The rod joins an air piston to two levers. Datum is its lower end, which rests on a clamp plate; z runs up.
- The piston's spigot, 7.9 mm, enters 3 mm and carries an O-ring for an 8 mm seat. An M5 screw follows, reaching 9.9 mm.
- A soft ring, 10.1 mm inside and 1.4 mm thick, sits at the lower end and must not ride up.
- The rod slides in an anodised 11 mm hole. Over the 5.9 mm stroke the lip seal covers z = 3.8 to 14.1.
- Two lever forks, each 3.2 mm thick with 0.4 mm between, drive from a 3 x 10 mm hardened cross pin at z = 21.2.

Force is 220 N at most. Nothing may pass z = 24.8. It runs on light grease, 180 cycles a minute; 50,000 a year.

It slides directly in anodised aluminium and under a lip seal, so the surface decides: stainless 303, which turns well, ground to 10.92 mm and passivated.

The seal's band must stay unbroken. The fork slot therefore starts at z = 16, with its rim rounded from 15.6 up, and the neck for the soft ring, 10.4 mm in diameter, ends at 1.8. The ring grips the neck by 0.3 mm, and the shoulder, 0.4 mm above it, stops it from climbing onto the rod. From below, the M5 hole stops about 1 mm short of the slot, so no air leaks through the middle.

The slot is 7.2 mm wide for 6.8 mm of forks and gap. The cross pin is pressed into a 2.98 mm hole through both cheeks and, short of its end chamfers, grips 1.1 mm in each. At 110 N a cheek the bearing pressure is 110/(1.1 x 3) = 33 MPa. Being shorter than the rod is thick, the pin passes the seal without scraping it. Left sharp, the slot's outer edges, about 49 degrees along the cheeks and square at the floor, and the mouths of the pin's hole could cut the lip as the rod is fitted, slot end first. The slot's edges are therefore rounded by 0.5 mm, which is more than the nose's taper of 0.4 mm a side takes away, and the hole is countersunk at both mouths. Blunt edges are left where these rounds meet the ground surface, along the nose and round the countersinks; after grinding, an abrasive nylon brush takes them off, while a sleeve covers the seal's band. While the slot goes through the seal, a plastic blade, slit for the pin, fills it flush.

Overall length is 24.3 mm, with a tapered nose to open the seal.

CAD program (build123d, mm):

```python
"""Rod."""

from math import radians, tan
from build123d import *

M5 = (5, 0.8, 5.5)
DRILL_POINT = 140
TAP_LEAD, TAP_ROOM = 2, 1.6  # pitches past a blind hole's full thread: the bottoming tap's lead, then core hole
LEAD_IN = 0.3
EDGE = 0.2
PIN_TIGHT = 0.02  # of the drive pin (m6) over its hole, which is reamed H7
BORE_END = 30
ROD_HOLE_D = 11
PIVOT_X = 13
PIVOT_Z = 47
LEAN = 15  # of the levers, jaws closed
STROKE = 5.9  # of the piston
DRIVE_PIN_D = 3
DRIVE_SEAT_D = DRIVE_PIN_D - PIN_TIGHT
DRIVE_PIN_Z = PIVOT_Z - PIVOT_X * tan(radians(LEAN))
SPIGOT_D = 8
SPIGOT_SEAT = 3.2
BUMPER_T = 1.8  # of the soft ring, with the 0.4 bead on its top
ROD_NECK_D, ROD_NECK_L = 10.4, 1.8  # its shoulder keeps the soft ring near the clamp plate
ROD_D = ROD_HOLE_D - 0.08  # ground h6; 0.05 to 0.09 of play is left in the anodised hole
ROD_L, ROD_SLOT_W, ROD_SLOT_DEEP, ROD_NOSE, ROD_THREAD_DEEP = 24.3, 7.2, 8.3, 0.8, 11.4
LIP_ROUND = 0.5  # of the slot's outer edges, which pass the lip seal
TRIM = 0.02  # the rounded form stands out beyond the rod, so that its rounds cross the rod's surface cleanly
ROD_Z = BORE_END - STROKE - BUMPER_T


def point_length(d):
    return d / 2 / tan(radians(DRILL_POINT / 2))


def turned(outline):
    """A solid of revolution about Z from (diameter, z) corners."""
    with BuildPart() as solid:
        with BuildSketch(Plane.XZ):
            Polygon(*[(d / 2, z) for d, z in outline], align=None)
        revolve(axis=Axis.Z)
    return solid.part


def tap_depth(thread, full):
    """How far the tap's tip goes to leave so much full thread."""
    return full + TAP_LEAD * thread[1]


def tapped_hole(thread, full):
    """Countersink, thread with its run-out, core hole and drill point, down from z = 0."""
    (d, pitch, sink), deep = thread, tap_depth(thread, full)
    core, floor = d - pitch, deep + TAP_ROOM * pitch
    return turned([(0, 0), (sink, 0), (d, (d - sink) / 2), (d, -deep), (core, -deep), (core, -floor), (0, -floor - point_length(core))])


ROD_OUTLINE = [(ROD_NECK_D - 2 * EDGE, 0), (ROD_NECK_D, EDGE), (ROD_NECK_D, ROD_NECK_L), (ROD_D, ROD_NECK_L),
               (ROD_D, ROD_L - ROD_NOSE), (ROD_D - ROD_NOSE, ROD_L)]

blank, thread = turned([(0, 0), *ROD_OUTLINE, (0, ROD_L)]), tapped_hole(M5, ROD_THREAD_DEEP - SPIGOT_SEAT)
# What the slot leaves: a core with a rounded rim, and two cheeks with rounded edges
with BuildPart() as slotted:
    Cylinder(ROD_D / 2 + TRIM, ROD_L - ROD_SLOT_DEEP, align=(Align.CENTER, Align.CENTER, Align.MIN))
    fillet(slotted.edges().group_by(Axis.Z)[-1], LIP_ROUND)
    with BuildSketch() as cheeks:
        Circle(ROD_D / 2 + 2 * TRIM)
        Rectangle(2 * ROD_D, ROD_SLOT_W, mode=Mode.SUBTRACT)
        fillet(cheeks.vertices(), LIP_ROUND)
    extrude(amount=ROD_L)

with BuildPart() as rod:
    add(blank)
    # Slot for both forks
    add(slotted.part, mode=Mode.INTERSECT)
    # Seat for the piston's spigot, and the thread behind it
    with Locations(Plane((0, 0, 0), z_dir=(0, 0, -1))):
        CounterSinkHole(SPIGOT_D / 2, SPIGOT_D / 2 + LEAD_IN, SPIGOT_SEAT, 60)
    with Locations(Plane((0, 0, SPIGOT_SEAT), z_dir=(0, 0, -1))):
        add(thread, mode=Mode.SUBTRACT)
    # The slot's lead-in, and the seat of the drive pin, countersunk at both mouths for the lip seal's sake
    with BuildSketch(Plane.YZ):
        mouth = ROD_SLOT_W / 2 + LEAD_IN
        Polygon((-mouth, ROD_L), (0, ROD_L - mouth), (mouth, ROD_L), align=None)
    extrude(amount=ROD_D, both=True, mode=Mode.SUBTRACT)
    with Locations(*[Plane((0, way * ROD_D / 2, DRIVE_PIN_Z - ROD_Z), z_dir=(0, way, 0)) for way in (-1, 1)]):
        CounterSinkHole(DRIVE_SEAT_D / 2, DRIVE_PIN_D / 2 + LEAD_IN, ROD_D / 2, 90)

result = rod.part
```
